This is the lower body of a pneumatic gripper. It guides two jaws and bolts to the machine. Datum: middle of its top face; x along the stroke, y rearward, z up.

- **Above:** a 50 × 30 mm housing, flush all round. M2.5 screws at (±15, ±11.6) enter 3.7 mm; 2.5 mm dowels at (±11.5, 12.6). An oval cover, 37.5 × 21.5 mm, rests on the top face.
- **Jaws:** side by side, together y ±9.5, z −8.2 to −24.6, sliding ±4 mm. Their lugs, 20 mm long, y ±8.9, rise to z −0.4 and must end the travel here.
- **Rollers:** crossed, 1.5 mm, at y ±9.7, z −11.35 and −19.85; up to 300 N each, no play.
- **Machine:** M4 screws along y at x ±20, z −4.7; 6 h6 sleeves enter the rear 2.5 mm.
- **Front:** label, 17.3 × 6.3 × 0.25 mm, centred at z −5.4.

Fingers sweep below z −25. 4,000 a year.

Rollers loaded to 300 N need hard tracks, so the material is 16MnCr5, case-hardened to about 60 HRC and ground. At 4,000 a year an investment casting gives the channel and pockets close to shape.

The channel is 19.8 mm wide, which clears the jaws by 0.4 mm a side and leaves 5.1 mm walls. The 90° tracks run out at both ends, so the grinding wheel passes through and the roller rows slide in. A slit at each root frees the wheel's edge.

A 28 × 19 mm window takes the lugs: 28 − 20 = 8 mm of travel, stopped by its ends. The rim around it carries the cover.

Eight drafted pockets, 1.9 mm deep, save about 11 g and leave 2.2 mm of steel behind the tracks. The 4.5 mm cross holes leave 0.95 mm above the channel, and 6 mm seats at the rear take the sleeves. The label lies in a recess 0.3 mm deep, just below the surface.

The part in FreeCAD (millimetres):

```python
"""Guide housing."""

import FreeCAD as App
import Part
from FreeCAD import Vector
from math import radians, sqrt, tan

LENGTH, WIDTH = 50, 30
CORNER = 0.5
PITCH = {2: 0.4, 2.5: 0.45, 3: 0.5, 4: 0.7, 5: 0.8, 6: 1}  # metric coarse threads; blind ones run past their screw by the tap's lead or more
SLEEVE_D = 6
SLEEVE_L = 5
TIE_SCREWS = [(x, y) for x in (-15, 15) for y in (-11.6, 11.6)]
TIE_THREAD, TIE_DEPTH = 5.8, 7.2
DOWELS = [(-11.5, 12.6), (11.5, 12.6)]
DOWEL_DEPTH = 4
DOWEL_PRESS = 2.49
DOWEL_SINK = 2.8
GUIDE_H, CHANNEL_W, CEILING = 24.5, 19.8, -7.9
WALL_BEVEL, WALL_CORNER, WALL_ROOT = 2, 0.3, 0.76
MOUTH_BEVEL, MOUTH_SPAN, MOUTH_R = 0.5, 15, 4.6  # runs out before the walls
MOUNT_D, MOUNT_SPAN, MOUNT_Z = 4.5, 40, -4.7  # clearance for M4 screws
MOUNTS = [(way * MOUNT_SPAN / 2, MOUNT_Z) for way in (1, -1)]  # each with a sleeve's seat in the rear face
POCKETS, POCKET_PITCH, POCKET_W, POCKET_TOP = 4, 12, 8.5, -11.1
POCKET_DEPTH, POCKET_DRAFT, POCKET_R, POCKET_FILLET = 1.9, 12, 2.5, 0.5
LABEL_L = 17.6
LABEL_W = 6.6
LABEL_Z = -5.4
LABEL_DEPTH = 0.3
WINDOW_L, WINDOW_W, WINDOW_R = 28, 19, 2.5  # its ends stop the jaws
TRACK_MID, TRACK_SPAN, GAP = -15.6, 8.5, 0.4
OUTER_TRACKS = (TRACK_MID + TRACK_SPAN / 2, TRACK_MID - TRACK_SPAN / 2)
TRACK_Y = (CHANNEL_W - GAP) / 2
ROLLER_D = 1.5
PRELOAD = 0.002  # housing and jaws are gauged over their tracks, and each gripper gets the roller grades that give this
TRACK_D = ROLLER_D - PRELOAD
VEE = TRACK_D / sqrt(2)  # from the middle of a roller to the root of its track
RELIEF_W, RELIEF_DEPTH = 0.4, 0.1  # slit at each root for the grinding wheel

X, Y, Z = Vector(1, 0, 0), Vector(0, 1, 0), Vector(0, 0, 1)


def prism(points, way):
    """A polygon extruded along a vector."""
    return Part.Face(Part.makePolygon(points + points[:1])).extrude(way)


def fuse_all(shapes):
    """One shape out of many."""
    return shapes[0].multiFuse(shapes[1:])


def drafted(length, width, radius, height, draft):
    """A block with round corners that narrows upwards from the XY plane."""
    inset = height * tan(radians(draft))
    x, y = length / 2 - radius, width / 2 - radius
    parts = []
    for i, (cx, cy) in enumerate([(x, y), (-x, y), (-x, -y), (x, -y)]):
        corner = Part.makeCone(radius, radius - inset, height, Vector(), Z, 90)
        parts.append(corner.rotated(Vector(), Z, 90 * i).translated(Vector(cx, cy, 0)))
    if x > 0:
        section = [
            Vector(-x, -width / 2, 0),
            Vector(-x, width / 2, 0),
            Vector(-x, width / 2 - inset, height),
            Vector(-x, inset - width / 2, height),
        ]
        parts.append(prism(section, X * (2 * x)))
    if y > 0:
        section = [
            Vector(-length / 2, -y, 0),
            Vector(length / 2, -y, 0),
            Vector(length / 2 - inset, -y, height),
            Vector(inset - length / 2, -y, height),
        ]
        parts.append(prism(section, Y * (2 * y)))
    return fuse_all(parts).removeSplitter()


def tracks():
    """The room that the rows of rollers need."""
    start = -LENGTH / 2
    reach = VEE + RELIEF_DEPTH
    room = []
    for y in (-TRACK_Y, TRACK_Y):
        for z in OUTER_TRACKS:
            vee = [
                Vector(start, y + VEE, z),
                Vector(start, y, z + VEE),
                Vector(start, y - VEE, z),
                Vector(start, y, z - VEE),
            ]
            room.append(prism(vee, X * LENGTH))
            room.append(Part.makeBox(LENGTH, 2 * reach, RELIEF_W, Vector(start, y - reach, z - RELIEF_W / 2)))
    return fuse_all(room)


def pockets():
    """The four cast pockets of each wall."""
    core = drafted(POCKET_W, GUIDE_H, POCKET_R, POCKET_DEPTH, POCKET_DRAFT)
    floor = [e for e in core.Edges if e.BoundBox.ZMin > POCKET_DEPTH - 0.01]
    core = core.makeFillet(POCKET_FILLET, floor).rotated(Vector(), X, -90)
    cores = []
    for i in range(POCKETS):
        x = (i - (POCKETS - 1) / 2) * POCKET_PITCH
        front = core.translated(Vector(x, -WIDTH / 2, POCKET_TOP - GUIDE_H / 2))
        cores += [front, front.rotated(Vector(), Z, 180)]  # the rear wall's are alike
    return Part.makeCompound(cores)


def countersunk(x, y, diameter, sink, depth):
    """A hole down from the top face with a 90 degree countersink."""
    top = Vector(x, y, 0)
    hole = Part.makeCylinder(diameter / 2, depth, top, -Z)
    return hole.fuse(Part.makeCone(sink / 2, 0, sink / 2, top, -Z))


wall = [
    (WIDTH / 2, 0),
    (WIDTH / 2, WALL_BEVEL - GUIDE_H),
    (WIDTH / 2 - WALL_BEVEL, -GUIDE_H),
    (CHANNEL_W / 2 + WALL_BEVEL, -GUIDE_H),
    (CHANNEL_W / 2, WALL_BEVEL - GUIDE_H),
    (CHANNEL_W / 2, CEILING),
]
outline = wall + [(-y, z) for y, z in reversed(wall)]
housing = prism([Vector(-LENGTH / 2, y, z) for y, z in outline], X * LENGTH)
roots = [
    e for e in housing.Edges
    if e.BoundBox.XLength > 1 and abs(e.CenterOfMass.z - CEILING) < 0.01
]
housing = housing.makeFillet(WALL_ROOT, roots).cut(tracks())

plan = Part.makeBox(LENGTH, WIDTH, GUIDE_H, Vector(-LENGTH / 2, -WIDTH / 2, -GUIDE_H))
plan = plan.makeChamfer(CORNER, [e for e in plan.Edges if e.BoundBox.ZLength > 1])
housing = housing.common(plan)

# broken edges at both ends of the channel
corners = []
for x in (-LENGTH / 2, LENGTH / 2):
    for y in (-CHANNEL_W / 2, CHANNEL_W / 2):
        diamond = [
            Vector(x + WALL_CORNER, y, CEILING),
            Vector(x, y + WALL_CORNER, CEILING),
            Vector(x - WALL_CORNER, y, CEILING),
            Vector(x, y - WALL_CORNER, CEILING),
        ]
        corners.append(prism(diamond, Z * -GUIDE_H))
mouth_x = LENGTH / 2 + MOUTH_R - MOUTH_BEVEL
mouth = drafted(2 * MOUTH_R, MOUTH_SPAN + 2 * MOUTH_R, MOUTH_R, 2 * MOUTH_BEVEL, 45)
mouths = [mouth.translated(Vector(x, 0, CEILING)) for x in (-mouth_x, mouth_x)]
housing = housing.cut(Part.makeCompound(corners)).cut(Part.makeCompound(mouths)).cut(pockets())

window = Part.makeBox(WINDOW_L, WINDOW_W, -CEILING, Vector(-WINDOW_L / 2, -WINDOW_W / 2, CEILING))
window = window.makeFillet(WINDOW_R, [e for e in window.Edges if e.BoundBox.ZLength > 1])
housing = housing.cut(window)

for x, z in MOUNTS:
    rear = Vector(x, WIDTH / 2, z)
    hole = Part.makeCylinder(MOUNT_D / 2, WIDTH + 1, rear, -Y)
    seat = Part.makeCylinder(SLEEVE_D / 2, SLEEVE_L / 2, rear, -Y)
    housing = housing.cut(hole.fuse(seat))

label_r = LABEL_W / 2
label_x = LABEL_L / 2 - label_r
front = -WIDTH / 2
low_left = Vector(-label_x, front, LABEL_Z - label_r)
low_right = Vector(label_x, front, LABEL_Z - label_r)
top_right = Vector(label_x, front, LABEL_Z + label_r)
top_left = Vector(-label_x, front, LABEL_Z + label_r)
label = Part.Wire([
    Part.LineSegment(low_left, low_right).toShape(),
    Part.Arc(low_right, Vector(LABEL_L / 2, front, LABEL_Z), top_right).toShape(),
    Part.LineSegment(top_right, top_left).toShape(),
    Part.Arc(top_left, Vector(-LABEL_L / 2, front, LABEL_Z), low_left).toShape(),
])
housing = housing.cut(Part.Face(label).extrude(Y * LABEL_DEPTH))

for x, y in TIE_SCREWS:
    thread = countersunk(x, y, 2.5, 1.1 * 2.5, TIE_THREAD)
    drill = Part.makeCylinder((2.5 - PITCH[2.5]) / 2, TIE_DEPTH, Vector(x, y, 0), -Z)
    housing = housing.cut(thread.fuse(drill))
for x, y in DOWELS:
    housing = housing.cut(countersunk(x, y, DOWEL_PRESS, DOWEL_SINK, DOWEL_DEPTH))

result = housing.removeSplitter()
Part.show(result)
```
